A robot's leg swings at the hip on its servo's shaft on one side and on an M3 screw on the other. This part carries that screw and turns with the leg. The hip's axis is the datum. Two M3 screws from the leg hold the part 12 mm above the axis, 4 mm to either side; the pivot screw stands on the axis itself and is locked by a nut on each face. The part lies flat between the servo's end and a fixed hip plate, with 8.5 mm between them for part and nuts together. A fixed clamp begins 22 mm above the axis, and the leg swings through 106 degrees below it. A landing leaves up to 51 N on the pivot, in any direction across the axis; it acts in a bearing centred 0.9 mm beyond the hip plate's near face. The bearing stands 0.6 mm out of that face into the gap, and the pivot's outer nut rests against its inner ring. Need: five a year.

The job is to link three holes in a thin gap, so a flat plate is enough. With 1.5 mm of phenolic laminate, two M3 nuts of 2.4 mm still fit beside it. At five a year it is routed from sheet, holes and outline together.

Sideways, 51 N at the pivot, 12 mm from the upper screws, makes 612 N mm. Across those two holes the plate is 16 mm wide, which leaves 44 mm³ and 14 MPa. Up or down, the bearing pulls 4.7 mm from the plate's middle and bends it out of its plane: at the screw holes that is up to 240 N mm on 3.6 mm³, or 67 MPa, about two thirds of what this laminate bears.

The plate narrows towards the pivot, where the sideways bending fades, and ends 5 mm below the axis in a round nose that still backs the nut. Its top corners are rounded to 3.5 mm and reach 16.8 mm from the axis, so they pass the fixed clamp by 5 mm. All three holes are 3.2 mm, plain clearance for M3.

CAD program (CadQuery, mm):

```python
"""Pivot plate."""

import cadquery as cq

PLATE = 1.5
M3_CLEAR = 3.2
SERVO_SCREW_X, SERVO_SCREW_Z = 4, (12, -30.5)

SERVO_UPPER = [(side * SERVO_SCREW_X, SERVO_SCREW_Z[0]) for side in (1, -1)]
edge = [(-8, 16, 3.5), (-8, 7, 6), (-4, -5, 4), (4, -5, 4), (8, 7, 6), (8, 16, 3.5)]
holes = [(0, 0), *SERVO_UPPER]
thickness = PLATE

plate = cq.Workplane("XY").polyline([(x, y) for x, y, radius in edge]).close().extrude(thickness)
for x, y, radius in edge:
    plate = plate.edges(cq.selectors.NearestToPointSelector((x, y, thickness / 2))).fillet(radius)

plate = plate.faces(">Z").workplane(origin=(0, 0, 0)).pushPoints(holes).hole(M3_CLEAR)

result = plate
```
